- Four of these carry the vibrating drive of a parts track above a machine table.
- Datum: centre of the drive's base plate, seen from above.
- The feet stand at X 35 and -35, Y 30 and -30. The plate is 98 x 88 mm and its underside lies 20 mm above the table.
- An M6 screw comes up through the table at each foot and ends in a thread in the plate.
- Other screw heads, 10 mm across, hang under the plate at X 15 and -15, Y 28 and -28.
- The track shakes at 50 Hz, 0.3 mm each way, with a force of about 100 N, mostly along Y and about 160 mm above the plate's underside. The plate must not rock, or parts run backward.
- 48 a year.

A vibrating drive usually suggests rubber, but here the plate must not rock, so the foot is a solid spacer. I turn it from 6061 bar: 20 high, with a 6.6 mm hole through which the M6 screw clamps table, foot and plate together.

The diameter is 25. The plate's edge is 14 mm from the foot's centre, so the foot stays 1.5 mm inside it. The nearest hanging screw head is 20.1 mm away, centre to centre, which leaves 2.6 mm. A wider foot would soon reach both.

The force acts 160 mm above feet that stand 60 mm apart, two on each side, so it loads each foot with 100 x 160 / 60 / 2 = 133 N. The remaining ring has 457 mm2, so this shortens it by less than a ten-thousandth of a millimetre. Both ends are faced square in the lathe, and the foot is anodised all over. The four feet of a set must be alike in length within 0.05 mm, or the stiff plate stands on three of them and can rock.

The part in build123d (millimetres):

```python
"""Track foot. Its origin is on its own axis, at its lower end on the table; +Z is up."""

from collections import namedtuple
from build123d import *

UP = (0, 0, 1)
ORIGIN = (0, 0, 0)
CUT = Mode.SUBTRACT


def facing(at, way, x_dir=None):
    return Plane(at, x_dir=x_dir, z_dir=way).location


CLEARANCE = {3: 3.4, 4: 4.5, 5: 5.5, 6: 6.6, 8: 9, 10: 11, 12: 13.5}
TRACK_FOOT_D = 25
TRACK_FOOT_H = 20
Drilled = namedtuple("Drilled", "kind at way d depth through head pitch")
HOLES = []


def boss(points, way, d, length, mode=Mode.ADD):
    """A round that stands on each point, along way."""
    with Locations([facing(p, way) for p in points]):
        Cylinder(d / 2, length, align=(Align.CENTER, Align.CENTER, Align.MIN), mode=mode)


def bore(points, way, d, depth):
    """A round hole into the face that looks along way."""
    boss(points, -Vector(way), d, depth, CUT)


def note(kind, points, way, d, depth, through=True, head=None, pitch=None):
    HOLES.extend(Drilled(kind, tuple(p), tuple(way), d, depth, through, head, pitch) for p in points)


def drilled(points, way, d, depth):
    bore(points, way, d, depth)
    note("drill", points, way, d, depth)


def clearance(points, way, size, depth):
    drilled(points, way, CLEARANCE[size], depth)


high = TRACK_FOOT_H

with BuildPart() as part:
    boss([ORIGIN], UP, TRACK_FOOT_D, high)
    clearance([(0, 0, high)], UP, 6, high)

result = part.part
```
